- Keeps water out of the joint between the two plastic shells of a floating instrument hull, which must survive brief immersion to 1 m.
- Both faces are flat flanges of formed sheet, slightly uneven: six-sided, 262 wide, 342 across the 45 degree edges, corners R70. The flat is 23 to 24 wide, but narrows to 18.5 at the two tips, where its inner edge rounds away.
- 32 round metal stops, 7.1 across, pass through the joint 9 inside the outer edge, about 33 apart. They hold the closed gap at 2 mm.
- The joint should close with roughly 100 N a screw or less.
- It is opened for service, and the part must stay put when the lid comes off.
- Ten a year.

Formed flanges are never quite flat, so a thin hard gasket would leak and a thick soft one suits them. I cut it in one piece from self-adhesive closed-cell EPDM sponge, 3 mm thick. There is no joint to leak, and it stays on one flange when the lid lifts.

The stops squeeze it to 2 mm, by a third, at about 0.12 MPa. One screw's share is 23.5 × 33 less its hole, some 725 mm², so it closes at 87 N. Water at 1 m presses with only 0.01 MPa.

The outline lies 0.5 inside the flange edge. Holes of 8 mm clear the stops, and inside them an unbroken band 11 mm wide does the sealing, so the screws stay on the wet side. At the two tips the flat ends sooner: only 5.5 mm of the band is fully squeezed beside the hole, and the rest overhangs the flanges' rounded edge. That is enough, as the sponge presses there with twelve times the water's pressure.

The part in FreeCAD (millimetres):

```python
"""Gasket."""

import math

import FreeCAD as App
import Part
from FreeCAD import Vector

ROOT2 = math.sqrt(2)
FLANGE = (131, 171, 70)
SCREW_INSET = 9
SCREWS_A_QUARTER = 8
SPACER_HOLE = 8
GASKET_T = 3
GASKET_INSET = (0.5, 24)


def hexagon(size, inset=0.0):
    """The hull's six-sided outline, moved in by inset."""
    half, slant, radius = (v - inset for v in size)
    tip = slant * ROOT2
    points = [(-tip, 0), (half - tip, -half), (tip - half, -half), (tip, 0), (tip - half, half), (half - tip, half)]
    outline = Part.makePolygon([Vector(x, y, 0) for x, y in points + points[:1]])
    plate = Part.Face(outline).extrude(Vector(0, 0, GASKET_T))
    corners = [e for e in plate.Edges if abs(e.Length - GASKET_T) < 1e-6]
    return plate.makeFillet(radius, corners)


def point_along(edges, distance):
    """The point at a distance along a chain of edges."""
    for edge in edges[:-1]:
        if distance <= edge.Length:
            return edge.valueAt(edge.getParameterByLength(distance))
        distance -= edge.Length
    edge = edges[-1]
    return edge.valueAt(edge.getParameterByLength(min(distance, edge.Length)))


def flange_holes():
    """The flange screws, evenly spaced all round, one on each tip."""
    half, slant, radius = (v - SCREW_INSET for v in FLANGE)
    tip = (slant - radius) * ROOT2
    side = tip - (half - radius)
    lean = radius / ROOT2
    near = radius * math.sin(math.radians(22.5))
    far = radius * math.cos(math.radians(22.5))
    a = Vector(0, half, 0)
    b = Vector(side, half, 0)
    c = Vector(side + lean, half - radius + lean, 0)
    d = Vector(tip + lean, lean, 0)
    e = Vector(tip + radius, 0, 0)
    quarter = [
        Part.LineSegment(a, b).toShape(),
        Part.Arc(b, Vector(side + near, half - radius + far, 0), c).toShape(),
        Part.LineSegment(c, d).toShape(),
        Part.Arc(d, Vector(tip + far, near, 0), e).toShape(),
    ]
    length = sum(edge.Length for edge in quarter)
    run = [point_along(quarter, length * k / SCREWS_A_QUARTER) for k in range(SCREWS_A_QUARTER + 1)]
    half_turn = [(round(p.x, 2), round(p.y, 2)) for p in run] + [(round(p.x, 2), -round(p.y, 2)) for p in run[-2:0:-1]]
    return half_turn + [(-x, -y) for x, y in half_turn]


FLANGE_HOLES = flange_holes()

gasket = hexagon(FLANGE, GASKET_INSET[0]).cut(hexagon(FLANGE, GASKET_INSET[1]))
holes = [Part.makeCylinder(SPACER_HOLE / 2, GASKET_T, Vector(x, y, 0)) for x, y in FLANGE_HOLES]
gasket = gasket.cut(Part.makeCompound(holes))

result = gasket
Part.show(result)
```
